Design the lid that closes the back of a servomotor against water jets. Fitters take it off to reach the plugs and the position sensor.

Measured rearward from the joint face and outward from the shaft's axis:
- The housing is about 99 mm square there. Its register is 89 mm across and 4.5 deep, with a 1.5 mm O-ring in a recess of the housing out to radius 46.5.
- M4 threads stand at (27, 42) and its three quarter turns, and take up to 6.5 mm of screw.
- Leads loop up to 8.5 mm behind the joint, out to radius 35.
- Long keys for four M8 screws pass the corners at (40.7, 40.7), and need 15 mm.
- The motor may extend 35 mm behind the joint.

It carries no load but knocks and its own screws. The case reaches 117 °C. We need 3,000 a year.

A lid that gets knocked and runs at 117 °C should be metal, and nearly all of this one can stay as cast. I use A356 from a gravity die and machine only the joint face, its spigot and the screw holes. The screws load it lightly, so it needs no heat treatment.

The spigot is 88.94 mm across and 3 long, an easy slide into the 89 mm register, so the lid lifts off by hand. Behind it the cover is a shallow dome of 185 mm radius, 16 mm high, with a 3.5 mm wall that follows the curve. That leaves 12.5 mm of depth in the middle and 9.1 at radius 35, for leads that need 8.5.

The screws sit in 8 mm counterbores with their seats 4 mm behind the joint, so M4 × 10 screws reach 6 mm into the threads. Their holes lie outside the O-ring and can't leak inward. The outline keeps the housing's corner flutes, and leans 2° to leave the die.

The model, in FreeCAD:

```python
"""Rear cover. z runs rearward from the motor's mounting face, so the joint face lies at z = 155.
Seen from behind, x points right and y up."""

from math import atan2, cos, degrees, hypot, radians, sin, sqrt, tan
import FreeCAD as App
import Part
from FreeCAD import Vector

FLANGE = 100
BODY, FLAT, FLUTE_AT, FLUTE_R, EDGE_R = FLANGE, 65, 33.2, 7.5, 1  # the flutes clear M8 screws on washers ISO 7092
GROOVE_PITCH, GROOVE_R, GROOVE_DEPTH = 14.4, 1.2, 0.8
HOUSING_END, REAR_END, COVER_END = 112, 155, 171
DOME_R, DIMPLE_R, DIMPLE_DEPTH = 185, 2, 0.7
COVER_SCREW_AT, COVER_SEAT_D, COVER_SEAT_Z = (27, 42), 8, 159
REAR_DRAFT = 0.75  # the rear housing's sides lean in so that it leaves the die
SIDE_DRAFT = 2
STOCK, LEAD_IN, CAST_R = 1.2, 0.5, 1.6  # machining stock, lead-in chamfers and cast fillets
COVER_WALL = 3.5
REGISTER_D = 89
REGISTER_PLAY = 0.06
COVER_PILOT_H = 3
PILOT_BORE = 85
M4_CLEAR = 4.5


def polar(r, angle):
    return r * cos(radians(angle)), r * sin(radians(angle))


def turned(point, angle):
    return polar(hypot(*point), degrees(atan2(point[1], point[0])) + angle)


def pinwheel(point):
    return [turned(point, 90 * k) for k in range(4)]


def lean(angle, height):
    return tan(radians(angle)) * height


def rounded(before, corner, after, radius):
    """Start, middle and end of the arc that rounds a corner between two straight lines."""
    a, b = (before - corner).normalize(), (after - corner).normalize()
    half_angle = a.getAngle(b) / 2
    reach = radius / tan(half_angle)
    middle = corner + (a + b).normalize() * (radius / sin(half_angle) - radius)
    return [corner + a * reach, middle, corner + b * reach]


def closed_wire(path):
    """A wire through single points [p] and arcs [start, middle, end], joined by straight lines."""
    edges = []
    for i, item in enumerate(path):
        if len(item) == 3:
            edges.append(Part.Arc(*item).toShape())
        start, end = item[-1], path[(i + 1) % len(path)][0]
        if (end - start).Length > 1e-6:
            edges.append(Part.makeLine(start, end))
    return Part.Wire(edges)


def revolved(wire):
    return Part.Face(wire).revolve(Vector(0, 0, 0), Vector(0, 0, 1), 360)


def section(points):
    """A half section to revolve about z, through (r, z), or (r, z, radius) at a rounded corner."""
    corners = [Vector(p[0], 0, p[1]) for p in points]
    path = []
    for i, p in enumerate(points):
        if len(p) == 3:
            path.append(rounded(corners[i - 1], corners[i], corners[(i + 1) % len(corners)], p[2]))
        else:
            path.append([corners[i]])
    return closed_wire(path)


def cut_away(contour, side):
    """What the lathe takes off: everything from a contour, which runs inward, to one side along z."""
    far = contour[0][1] + 60 * side
    return section([*contour, (contour[-1][0], far), (contour[0][0], far)])


COVER_SCREWS = pinwheel(COVER_SCREW_AT)
COVER_GROOVES = [GROOVE_PITCH / 2 * (k - 4) for k in range(9)]
OUTSIDE = 75  # a radius beyond every corner
PILOT_R = (REGISTER_D - REGISTER_PLAY) / 2


def body_outline(grooves, z, inset=0.0):
    """The square with its fluted corners and grooved sides."""
    half, flat, flute = BODY / 2 - inset, FLAT / 2 - inset, FLUTE_AT - inset
    groove_w = sqrt(GROOVE_R ** 2 - (GROOVE_R - GROOVE_DEPTH) ** 2)
    low, high = Vector(half, -flat, z), Vector(half, flat, z)
    corner = Vector(flute, flute, z)
    # one side and the flute that follows it
    arcs = [rounded(Vector(flute, -flute, z), low, high, EDGE_R)]
    for g in grooves:
        arcs.append([Vector(half, g - groove_w, z), Vector(half - GROOVE_DEPTH, g, z), Vector(half, g + groove_w, z)])
    arcs.append(rounded(low, high, corner, EDGE_R))
    arcs.append(rounded(high, corner, Vector(flat, half, z), FLUTE_R + inset))
    path = []
    for k in range(4):
        turn = App.Rotation(Vector(0, 0, 1), 90 * k)
        path += [[turn.multVec(p) for p in arc] for arc in arcs]
    return closed_wire(path)


def pilot(face_z, height, r=PILOT_R):
    """Turned contour of a joint face and its spigot, from outside inward; height is signed."""
    tip, lead = face_z + height, LEAD_IN if height > 0 else -LEAD_IN
    return [(OUTSIDE, face_z), (r, face_z), (r, tip - lead), (r - LEAD_IN, tip), (PILOT_BORE / 2 - 2, tip)]


def cast_pilot(parting, tip, r=PILOT_R):
    """The as-cast outside of a spigot, from its tip to the joint face."""
    root = r + STOCK + lean(SIDE_DRAFT, abs(tip - parting))
    return [(r + STOCK, tip), (root, parting, CAST_R), (root + CAST_R + 0.2, parting)]


REAR_INSET = lean(REAR_DRAFT, REAR_END - HOUSING_END)
COVER_PARTING = REAR_END - STOCK
COVER_FRONT = pilot(REAR_END, -COVER_PILOT_H)
DIMPLES = [(GROOVE_PITCH * (i - 2.5), GROOVE_PITCH * (k - 2.5)) for i in range(6) for k in range(6) if not {i, k} <= {0, 5}]
DOME_CENTRE = Vector(0, 0, COVER_END - DOME_R)


def dome_z(r, radius=DOME_R):
    return COVER_END - DOME_R + sqrt(radius ** 2 - r ** 2)


def dome_room(inner, room_r, floor_z, radius):
    """The hollow under the dome, rounded where its roof meets its side."""
    shoulder_r = room_r - 0.7
    shoulder, foot = Vector(shoulder_r, 0, dome_z(shoulder_r, inner)), Vector(room_r, 0, floor_z)
    down = (foot - shoulder).normalize()
    inward = Vector(down.z, 0, -down.x)
    # the fillet's centre lies one radius inside both the side and the roof
    start = shoulder + inward * radius - DOME_CENTRE
    b = start.dot(down)
    t = -b - sqrt(b ** 2 - start.dot(start) + (inner - radius) ** 2)
    from_dome = start + down * t
    centre = DOME_CENTRE + from_dome
    on_roof = DOME_CENTRE + from_dome * (inner / (inner - radius))
    on_side = centre - inward * radius
    middle = centre + (on_roof + on_side - centre * 2).normalize() * radius
    roof_middle = Vector(on_roof.x / 2, 0, dome_z(on_roof.x / 2, inner))
    return revolved(closed_wire([
        [Vector(0, 0, dome_z(0, inner)), roof_middle, on_roof],
        [on_roof, middle, on_side],
        [foot],
        [Vector(0, 0, floor_z)],
    ]))


def rear_cover_casting():
    pilot_end, inner, room_r = REAR_END - COVER_PILOT_H - STOCK, DOME_R - COVER_WALL, PILOT_BORE / 2 - 0.5
    outlines = [body_outline(COVER_GROOVES, z, inset=REAR_INSET + lean(SIDE_DRAFT, z - REAR_END))
                for z in (COVER_PARTING, COVER_END + 1)]
    casting = Part.makeLoft(outlines, True, True)
    casting = casting.common(Part.makeSphere(DOME_R, DOME_CENTRE, Vector(0, 1, 0)))
    spigot = revolved(section([(0, pilot_end), *cast_pilot(COVER_PARTING, pilot_end), (0, REAR_END)]))
    casting = casting.fuse(spigot).removeSplitter()
    # the hollow under the dome
    casting = casting.cut(dome_room(inner, room_r, pilot_end, 2))
    dimples = [Part.makeSphere(DIMPLE_R, Vector(x, y, dome_z(hypot(x, y)) + DIMPLE_R - DIMPLE_DEPTH), Vector(0, 1, 0))
               for x, y in DIMPLES]
    return casting.cut(dimples)


cover = rear_cover_casting()
cover = cover.cut(revolved(cut_away(COVER_FRONT, -1)))
for x, y in COVER_SCREWS:
    cover = cover.cut(Part.makeCylinder(M4_CLEAR / 2, COVER_END - COVER_PARTING, Vector(x, y, COVER_PARTING)))
    cover = cover.cut(Part.makeCylinder(COVER_SEAT_D / 2, COVER_END - COVER_SEAT_Z, Vector(x, y, COVER_SEAT_Z)))

result = cover.removeSplitter()
Part.show(result)
```
